Three thyristor modules lie side by side, each working as one AC switch, and feed a common conductor, which is this part. Datum: midway between the two output terminals of the middle module, on their faces; x across the row of modules, y along it.

- Six M5 terminals, at x ±10 and y -27, 0 and 27, all in one plane. Both terminals of each module must be connected together.
- One module conducts at a time, with 32 A. The current leaves through a 12 mm post on one of the middle terminals.
- Input terminals at another voltage begin at x -23.5; keep at least 5.5 mm from them. Circuit boards begin at x 19.
- The next group's terminal faces begin at y 47, on one side or the other; the same distance applies.
- Warm, still air inside a closed case.
- 6,000 a year.

All six terminals lie in one plane, so a flat plate does the whole job. It joins each module's pair and all three modules at once, with no bends to align.

Copper, 32 x 68 and 2 mm thick, covers them. The weakest section runs through a pair of 5.5 holes: (32 - 11) x 2 = 42 mm². At 32 A that is 0.76 A/mm², so the bar adds hardly any heat to the terminals.

Its edges lie at x ±16. That leaves 7.5 mm to the input terminals, where 5.5 is asked, and 3 mm to the circuit boards. The ends are 7 mm beyond the centres of the last holes, at y ±34, and 13 mm from the next group's terminals.

The outline is plain, with corners of 3 mm radius, and is laser-cut; 6,000 a year of so simple a blank don't call for a die. Tumbling takes off the burr, which would hold the contact faces apart, and tin keeps them from oxidising.

The part in FreeCAD (millimetres):

```python
"""Bus bar. Joins anode and cathode of three modules, so that each is an AC switch."""

import FreeCAD as App
import Part
from FreeCAD import Vector

CLEAR = {3: 3.4, 4: 4.5, 5: 5.5, 6: 6.6}
CORNER_R = 3
MODULE_PITCH = 27
POLE_PITCH = 20
BUS_W, BUS_T, BUS_END = 32, 2, 7

length = 2 * MODULE_PITCH + 2 * BUS_END
bar = Part.makeBox(BUS_W, length, BUS_T, Vector(-BUS_W / 2, -length / 2, 0))
corners = [e for e in bar.Edges if abs(e.CenterOfMass.z - BUS_T / 2) < 1e-6]
bar = bar.makeFillet(CORNER_R, corners)

holes = [
    Part.makeCylinder(CLEAR[5] / 2, BUS_T + 2, Vector(x, y, -1))
    for x in (-POLE_PITCH / 2, POLE_PITCH / 2)
    for y in (-MODULE_PITCH, 0, MODULE_PITCH)
]
bar = bar.cut(holes)

result = bar
Part.show(result)
```
